Air is sucked out of a printing machine's vacuum table through a hose of 38 mm bore, and this connector joins the hose to a 40 mm hole in the table's aluminium bottom plate, 4.76 mm thick. It must pass the flow of 340 suction holes of 1.5 mm at up to 140 mbar below atmosphere, without leaks, and hold a hose cuff 36 mm long under a 9 mm clip. The machine's deck lies below, its top 4.2 mm and its underside 9 mm under the plate, with a 90 mm hole on the same axis; the table moves 10 mm each way, the clip must be reached from under the deck, wash-up fluid may be drawn in, and 200 are needed a year.

Every diameter is round about one axis, so the part is turned from bar. Aluminium matches the plate it is bonded into, and wash-up fluid doesn't rust it.

The bore is 32 mm, or 804 mm². The suction holes add up to 340 x 1.767 = 601 mm², so the connector isn't the narrowest place.

A seat of 39.9 mm enters the plate's hole with a thin gap for epoxy and ends flush inside. A 50 mm flange, 4 mm thick, lies against the plate from below; it sets the depth and adds a sealing face.

The tail reaches 52 mm below the plate. The whole cuff then sits under the deck, with its upper end 7 mm clear, and the clip can be tightened from inside the base. The tail is 38 mm across, with a 39.5 mm barb near its end. The clip grips above the barb, so the hose can't creep off, and the taper down to 37 mm helps it on.

The part in OpenSCAD (millimetres):

```openscad
// Hose spigot.

$fn = 96;

PLATE_5 = 4.76;
PLAY = 0.1;
HOSE_BORE = 38;
SPIGOT_SEAT = 40;
SPIGOT_BORE = 32;
SPIGOT_L = 52;

seat = SPIGOT_SEAT - PLAY;
barb = 8 - SPIGOT_L;

// Revolves a profile of [diameter, z] about z.
module turned(profile) {
    rotate_extrude()
        polygon([for (corner = profile) [corner[0] / 2, corner[1]]]);
}

module spigot() {
    turned([
        [SPIGOT_BORE, PLATE_5],
        [seat - 1, PLATE_5],
        [seat, PLATE_5 - 0.5],
        [seat, 0],
        [50, 0],
        [50, -4],
        [HOSE_BORE, -4],
        [HOSE_BORE, barb + 1],
        [HOSE_BORE + 1.5, barb + 1],
        [HOSE_BORE + 1.5, barb],
        [HOSE_BORE - 1, -SPIGOT_L],
        [SPIGOT_BORE, -SPIGOT_L]
    ]);
}

spigot();
```
